- 200,000 a year, two on each toy aircraft, free-running and not driven.
- Axle: a fixed stub of acetal, 2.8 mm thick, with 3.24 mm of free length between a 3.8 mm collar and two sprung barbs. The barbs measure 3.65 mm across and can close by 1 mm.
- The belly lies 10.5 mm above the axle and should clear the floor there by at least 17 mm.
- Load: 20 N upward from the floor in a hard landing, at any angle of the wheel.
- It should look like a light old-fashioned aircraft wheel and go on by hand, either way round.

A 17 mm wheel puts the belly 19 mm above the floor at the axle. It is injection moulded in ABS, symmetrical about its middle plane, so it parts there and fits either way round.

The hub is 3 mm long, which leaves 0.24 mm of end play on the axle. Its 3 mm bore runs with 0.2 mm of play on the stub, and a small chamfer at each end leads the barbs in.

Four spokes, 1.3 x 1.2 mm, give the old-fashioned look with little plastic. The worst landing falls midway between two of them. Taken as a straight beam 10.7 mm long and held at both ends, the rim sees 20 × 10.7/8 = 27 N mm. Its rounded section of 1.8 x 2 mm has about 0.75 mm³, so the stress is 36 MPa, just under ABS's yield near 40. Fillets of 1.1 mm at the spokes shorten the real span.

The part in FreeCAD (millimetres):

```python
"""Wheel."""

import FreeCAD as App
import Part
from FreeCAD import Vector

WHEEL_D, RIM_W, RIM_H, SPOKES, SPOKE_W, SPOKE_T = 17, 2, 1.8, 4, 1.3, 1.2
WHEEL_HUB_D = 5
WHEEL_HUB_W = 3
WHEEL_BORE = 3

# one window between two spokes, its four upright corners rounded
window = Part.makeBox(WHEEL_D, WHEEL_D, SPOKE_T, Vector(SPOKE_W / 2, SPOKE_W / 2, -SPOKE_T / 2))
window = window.common(Part.makeCylinder(WHEEL_D / 2 - RIM_H + 0.1, SPOKE_T, Vector(0, 0, -SPOKE_T / 2)))
window = window.cut(Part.makeCylinder(WHEEL_HUB_D / 2 + 0.1, SPOKE_T, Vector(0, 0, -SPOKE_T / 2)))
window = window.Solids[0]
corners = [e for e in window.Edges if abs(e.Vertexes[0].Z - e.Vertexes[-1].Z) > SPOKE_T / 2]
window = window.makeFillet(1.1, corners)
windows = [window.rotated(Vector(0, 0, 0), Vector(0, 0, 1), i * 360 / SPOKES) for i in range(SPOKES)]

# spoke plate
wheel = Part.makeCylinder((WHEEL_D - RIM_H) / 2, SPOKE_T, Vector(0, 0, -SPOKE_T / 2))
wheel = wheel.cut(windows)

# rim with rounded edges
rim = Part.makeCylinder(WHEEL_D / 2, RIM_W, Vector(0, 0, -RIM_W / 2))
rim = rim.cut(Part.makeCylinder(WHEEL_D / 2 - RIM_H, RIM_W, Vector(0, 0, -RIM_W / 2)))
rim = rim.Solids[0]
rim = rim.makeFillet(0.8, [e for e in rim.Edges if isinstance(e.Curve, Part.Circle)])

# hub and bore
hub = Part.makeCylinder(WHEEL_HUB_D / 2, WHEEL_HUB_W, Vector(0, 0, -WHEEL_HUB_W / 2))
wheel = wheel.fuse([rim, hub]).removeSplitter()
wheel = wheel.cut(Part.makeCylinder(WHEEL_BORE / 2, 2 * WHEEL_HUB_W, Vector(0, 0, -WHEEL_HUB_W)))
wheel = wheel.Solids[0]
bore_edges = [
    e for e in wheel.Edges
    if isinstance(e.Curve, Part.Circle) and abs(e.Curve.Radius - WHEEL_BORE / 2) < 0.01
]
wheel = wheel.makeChamfer(0.12, bore_edges)

result = wheel
Part.show(result)
```
